A gripper finger needs a link to push its fingertip from a driven lever, with up to 160 N along its length and a slow swing at both ends. It joins two parallel 5 mm pins 43.5 mm apart: one crosses a fork 4.6 mm wide, and the other stands out from the fingertip's side, with a retaining clip 4.6 mm from that side. In the fork, the round end of another link, 6.7 mm in radius, turns on a pin 11.9 mm away; 1,200 are needed a year for dry indoor machines that should run a million grips.

A million grips on 5 mm pins calls for bearing metal, so the link is 7075-T6, milled flat, with a 6.5 mm bore at each end for a flanged bronze bush. The bush flange takes 0.4 mm of the 4.6 mm gap. With the link 4 mm thick, 0.1 mm of play is left on each side.

The neighbouring link leaves 11.9 − 6.7 = 5.2 mm for the eye in the fork. I use a radius of 5 mm, which clears it by 0.2 mm and keeps 1.75 mm of wall round the bush. The other eye is the same, so the link fits either way round.

The bar between the eyes is 7.5 mm wide. At 160 N it sees 160/(7.5 × 4) = 5 MPa, so the eyes, not the bar, set the size. Fillets of 3.5 mm blend bar and eyes.

CAD program (FreeCAD, mm):

```python
"""Coupler."""

import math

import FreeCAD as App
import Part
from FreeCAD import Vector

LEAD_IN = 0.3
COUPLER_L = 43.5
EYE_R = 5
EYE_T = 4
BUSH_D = 6.5
BAR_BLEND = 3.5
BAR_W = 7.5


def bore(d, depth, mouth=LEAD_IN):
    """A bore with its lead-in, up from z = 0."""
    room = Part.makeCylinder(d / 2, depth)
    return room.fuse(Part.makeCone(d / 2 + mouth, d / 2, mouth))


length = COUPLER_L
width = BAR_W

# Centre of the blend between eye and bar, and its tangent point on the eye
blend_y = width / 2 + BAR_BLEND
blend_x = math.sqrt((EYE_R + BAR_BLEND) ** 2 - blend_y ** 2)
eye_x = blend_x * EYE_R / (EYE_R + BAR_BLEND)
eye_y = blend_y * EYE_R / (EYE_R + BAR_BLEND)

# Middle of the blend arc
angle = math.atan2(blend_x, blend_y) / 2
mid_x = blend_x - BAR_BLEND * math.sin(angle)
mid_y = blend_y - BAR_BLEND * math.cos(angle)

near_top = Vector(eye_x, eye_y, 0)
near_bottom = Vector(eye_x, -eye_y, 0)
far_top = Vector(length - eye_x, eye_y, 0)
far_bottom = Vector(length - eye_x, -eye_y, 0)
bar_near_top = Vector(blend_x, width / 2, 0)
bar_near_bottom = Vector(blend_x, -width / 2, 0)
bar_far_top = Vector(length - blend_x, width / 2, 0)
bar_far_bottom = Vector(length - blend_x, -width / 2, 0)

side = Part.Wire([
    Part.Arc(near_top, Vector(-EYE_R, 0, 0), near_bottom).toShape(),
    Part.Arc(near_bottom, Vector(mid_x, -mid_y, 0), bar_near_bottom).toShape(),
    Part.LineSegment(bar_near_bottom, bar_far_bottom).toShape(),
    Part.Arc(bar_far_bottom, Vector(length - mid_x, -mid_y, 0), far_bottom).toShape(),
    Part.Arc(far_bottom, Vector(length + EYE_R, 0, 0), far_top).toShape(),
    Part.Arc(far_top, Vector(length - mid_x, mid_y, 0), bar_far_top).toShape(),
    Part.LineSegment(bar_far_top, bar_near_top).toShape(),
    Part.Arc(bar_near_top, Vector(mid_x, mid_y, 0), near_top).toShape(),
])
link = Part.Face(side).extrude(Vector(0, 0, EYE_T))

# The outlines of the top and bottom faces
rims = [e for e in link.Edges if abs(e.CenterOfMass.z - EYE_T / 2) > EYE_T / 4]
link = link.makeChamfer(LEAD_IN, rims)

for x in (0, length):
    link = link.cut(bore(BUSH_D, EYE_T).translated(Vector(x, 0, 0)))

result = link.removeSplitter()
Part.show(result)
```
